- Closes the top of a small crawler's hull and carries its electronics. 20 a year.
- Datum: hull centre, x forward, y left, in mm.
- Hull walls: tops 6 wide at y ±55, ending at x ±144, with M3 threads at x ±45, ±114, ±141. Foam seals the joint.
- Battery well hangs below: inside 113 × 75, centred at x −46. Its M3 inserts are at x −98 and 5, y ±42.
- Electronics box above: 106 × 164, centred at x 71, with M3 inserts at x 41 and 101, y ±78.5.
- Controller with its underside 5 above the deck's underside, on M3 points 62 × 96 about x 81. Four chips at x 62.5, y ±13 and ±33 shed heat downward through 12 × 12 pads.
- Two modules: M3 threads at x 39, 65, 79, 105, y 65.5.
- Rear frame reaches x −166. Its screws at x −151, y ±55 find no hull below.
- Leads rise at x 26 to 36, y up to ±48.5, and at x 120, y 0. Switches hang through at x −128.

Everything here lies in one plane, so the deck is a flat laser-cut sheet of 1.5 mm 5052 with no bends. It is 120 mm wide over the hull and widens to 164 mm under the box.

One opening of 113 × 75 mm lets the battery into its well, and three more let leads and switches through. Between the front two of these, from x 41 to 70, I cut only holes for screws and standoffs. The four heat pads reach from x 56.5 to 68.5, so they lie fully on metal, which spreads their heat.

Where a neighbour has its own thread, the hole is a plain 3.4 mm. At the controller and at x −151 the deck must hold the screw itself. An M3 thread would get only three turns in 1.5 mm, so those holes are 4.2 mm for clinched standoffs and nuts. Two more at x 129 are spare mounting points.

Edges that leads and gaskets touch are brushed by hand, and the sheet is then anodised black.

The model, in build123d:

```python
"""Deck."""

from build123d import *

CLEAR = {2.2: 2.4, 2.9: 3.2, 3: 3.4, 4: 4.5}
INSERT_BOSS = 7
CLINCH_HOLE = 4.2
THIN = 1.5
BAR = 6
HULL_IN = 52
EDGE_Y = HULL_IN + BAR / 2
DECK_SCREWS_X = (-141, -114, -45, 45, 114, 141)
POCKET_R = 4.5
DECK_Y, DECK_TAIL, DECK_NOSE = 60, -166, 146
DECK_OPENINGS = [(32, 0, 18, 100), (96, 0, 52, 82), (-128, 0, 20, 100)]  # x, y, length, width
NOSE_SCREW_X, NOSE_SCREW_Y = 129, 27  # they blank two spare mounting points ahead of the box
BOX_X0 = 18
BOX_X1 = 124
BOX_Y = 82
BOX_X, BOX_L = (BOX_X0 + BOX_X1) / 2, BOX_X1 - BOX_X0
BOX_WALL_Y = BOX_Y - INSERT_BOSS / 2
BOX_FOOT_SCREW_X = 30
REAR_SCREWS_X = (-151, *DECK_SCREWS_X[:2])
BATTERY = (98, 74, 22)
BATTERY_X = -53
PLUG_BAY = 14
TRAY_PLAY = 0.5
WELL = (BATTERY_X + PLUG_BAY / 2, 0, BATTERY[0] + PLUG_BAY + 2 * TRAY_PLAY, BATTERY[1] + 2 * TRAY_PLAY)
HATCH_SCREWS_X = (-98, 5)
HATCH_SCREW_Y = 42
BOARD_X = 81
BOARD_HOLES = (62, 96)
MODULES_Y, MODULE_HOLES = 65.5, 26
VIDEO_X = 92
CHARGER_X = 52


def corners(length, width, centre=(0, 0)):
    return [(centre[0] + i * length / 2, centre[1] + j * width / 2) for i in (-1, 1) for j in (-1, 1)]


def round_holes(points, diameter):
    with Locations(*points):
        Circle(diameter / 2, mode=Mode.SUBTRACT)


def rounded(shapes, radius):
    """Rectangles (x, y, length, width) with round corners."""
    with BuildSketch() as sketch:
        for x, y, length, width in shapes:
            with Locations((x, y)):
                RectangleRounded(length, width, radius)
    return sketch.sketch


DECK_HOLES = [(x, s * EDGE_Y) for x in DECK_SCREWS_X for s in (-1, 1)]
BOX_FOOT_HOLES = corners(2 * BOX_FOOT_SCREW_X, 2 * BOX_WALL_Y, (BOX_X, 0))
STANDOFF_HOLES = corners(*BOARD_HOLES, (BOARD_X, 0))
HATCH_REAR_HOLES, HATCH_FRONT_HOLES = [[(x, s * HATCH_SCREW_Y) for s in (-1, 1)] for x in HATCH_SCREWS_X]
HATCH_HOLES = HATCH_REAR_HOLES + HATCH_FRONT_HOLES
NOSE_HOLES = [(NOSE_SCREW_X, s * NOSE_SCREW_Y) for s in (-1, 1)]
TAIL_HOLES = [(REAR_SCREWS_X[0], s * EDGE_Y) for s in (-1, 1)]
MODULE_SCREWS = [(x + e * MODULE_HOLES / 2, MODULES_Y) for x in (VIDEO_X, CHARGER_X) for e in (-1, 1)]

with BuildPart() as part:
    with BuildSketch():
        add(rounded([((DECK_TAIL + DECK_NOSE) / 2, 0, DECK_NOSE - DECK_TAIL, 2 * DECK_Y), (BOX_X, 0, BOX_L, 2 * BOX_Y)], 1))
        add(rounded(DECK_OPENINGS, POCKET_R), mode=Mode.SUBTRACT)
        add(rounded([WELL], 2), mode=Mode.SUBTRACT)
        round_holes(DECK_HOLES + BOX_FOOT_HOLES + MODULE_SCREWS + HATCH_HOLES, CLEAR[3])
        round_holes(STANDOFF_HOLES + TAIL_HOLES + NOSE_HOLES, CLINCH_HOLE)
    extrude(amount=THIN)

result = part.part
```
